Forty sealed camera housings a year, for a boat's mast that leans 12° aft. The view must be level. Datum: middle of the open back, y up the mast, z forward.

An aluminium cover closes the back by M3 screws on 90 x 46 mm, over a sponge gasket that must end 2 mm thick. Inside are a camera (19 mm square, 13 deep, plus a 14 mm lens 3.5 long) at x = 0, and lamps (20 mm round, 16 deep) at x = ±32. Their backs share one upright plane through y = 9.8, z = 16.1, where cooling pads press. Each looks through a clear disc, 18 x 2 mm. Two antennas, 35 x 12 mm, stick to the side walls.

With the mast folded, the front rests on pads 12.4 mm across at x = ±44, y = -22, z = 32, with 65 N in all. IP68, -10 to +50 °C.

The front has two jobs, so it has two faces. Below y = -15 it is flat at z = 32, for the pads. Above that it slopes by 12°, which makes the windows upright on the leaning mast.

Working forward from the common back plane gives each seat: lamp shoulders 1.2 mm and the camera's 4.2 mm behind the discs. The pockets have 0.1 to 0.2 mm of play a side. The discs are glued in, at the bottom of a recess 1.5 mm deep.

The box is 106 x 62 mm with 2.5 mm walls and a cavity 28 mm deep. Four 13 mm bosses take melted-in M3 inserts. On each boss a 7 mm post stands 2 mm proud and meets the cover, so no one can overtighten the gasket.

Sloping pockets at 40 a year suit printing in PA12. Sintered nylon is porous, so a 40 µm paint coat seals it.

The part in build123d (millimetres):

```python
"""Camera housing."""

import math
from build123d import *

MAST_LEAN = 12
CAMERA_W = 106
CAMERA_H = 62
CAMERA_DEPTH = 32
CAMERA_R = 10
CAMERA_WALL = 2.5
CAMERA_CHIN = -15
VISOR, VISOR_R, VISOR_DEPTH, WINDOW_D, WINDOW_T, WINDOW_UP, LAMP_X, LAMP_D, LENS_D = (90, 30), 6, 1.5, 18, 2, 21, 32, 20, 14
BROW_FOOT, BROW_TOP, BROW_H = 44, 30, 3
COVER_GAP = 2
COVER_SCREWS = (90, 46)
COVER_BOSS = 13
COVER_POST = 7
UP, DOWN = (Align.CENTER, Align.CENTER, Align.MIN), (Align.CENTER, Align.CENTER, Align.MAX)
SIDES = (1, -1)  # port, starboard


def sin(degrees):
    return math.sin(math.radians(degrees))


def cos(degrees):
    return math.cos(math.radians(degrees))


WINDOW_PLANE = Plane((0, CAMERA_CHIN, CAMERA_DEPTH), x_dir=(1, 0, 0), z_dir=(0, -sin(MAST_LEAN), cos(MAST_LEAN)))  # upright when the mast leans
WINDOW_AT = WINDOW_PLANE.location * Pos(0, WINDOW_UP, -VISOR_DEPTH - WINDOW_T)
LAMP_SEAT = -1.2
CAMERA_SEAT = -4.2


def camera_outline(inset=0):
    with BuildSketch() as outline:
        RectangleRounded(CAMERA_W - 2 * inset, CAMERA_H - 2 * inset, CAMERA_R - inset)
    return outline.sketch


top = CAMERA_H / 2 + 1
with BuildPart() as housing:
    extrude(camera_outline(), 2 * CAMERA_DEPTH)
    with BuildSketch(Plane.YZ):
        Polygon((-top, CAMERA_DEPTH), (CAMERA_CHIN, CAMERA_DEPTH), (top, CAMERA_DEPTH + (top - CAMERA_CHIN) * sin(MAST_LEAN) / cos(MAST_LEAN)),
                (top, 3 * CAMERA_DEPTH), (-top, 3 * CAMERA_DEPTH), align=None)
    extrude(amount=CAMERA_W, both=True, mode=Mode.SUBTRACT)
    fillet(housing.edges().filter_by(lambda e: e.bounding_box().min.Z > 1 and not (abs(e.center().Y - CAMERA_CHIN) < 0.1 and e.length > CAMERA_W / 2)), 3)
    with BuildSketch(Plane.XY.offset(6)):  # brow over the camera
        with Locations((0, CAMERA_H / 2)):
            Polygon((-BROW_FOOT / 2, -1), (BROW_FOOT / 2, -1), (BROW_TOP / 2, BROW_H), (-BROW_TOP / 2, BROW_H), align=None)
    extrude(amount=CAMERA_DEPTH)
    extrude(camera_outline(CAMERA_WALL), CAMERA_DEPTH - CAMERA_WALL - VISOR_DEPTH, mode=Mode.SUBTRACT)
    with GridLocations(*COVER_SCREWS, 2, 2):
        Cylinder(COVER_BOSS / 2, CAMERA_DEPTH - CAMERA_WALL, align=UP)
    with Locations((0, 0, -COVER_GAP)):
        with GridLocations(*COVER_SCREWS, 2, 2):
            Cylinder(COVER_POST / 2, COVER_GAP, align=UP)  # the posts stand proud and limit the gasket's squeeze
            Cylinder(2, 7, align=UP, mode=Mode.SUBTRACT)
    with BuildSketch(WINDOW_AT * Pos(0, 0, WINDOW_T)):
        RectangleRounded(*VISOR, VISOR_R)
    extrude(amount=2 * VISOR_DEPTH, mode=Mode.SUBTRACT)
    with Locations(WINDOW_AT):
        with GridLocations(LAMP_X, 0, 3, 1):
            Cylinder(WINDOW_D / 2 + 0.2, WINDOW_T + 1, align=UP, mode=Mode.SUBTRACT)
            Cylinder(LENS_D / 2 + 0.1, 12, align=DOWN, mode=Mode.SUBTRACT)
        with Locations((0, 0, CAMERA_SEAT)):
            Box(19.4, 19.4, 10, align=DOWN, mode=Mode.SUBTRACT)
        with Locations(*[(s * LAMP_X, 0, LAMP_SEAT) for s in SIDES]):
            Cylinder(LAMP_D / 2 + 0.1, 12, align=DOWN, mode=Mode.SUBTRACT)

result = housing.part
```
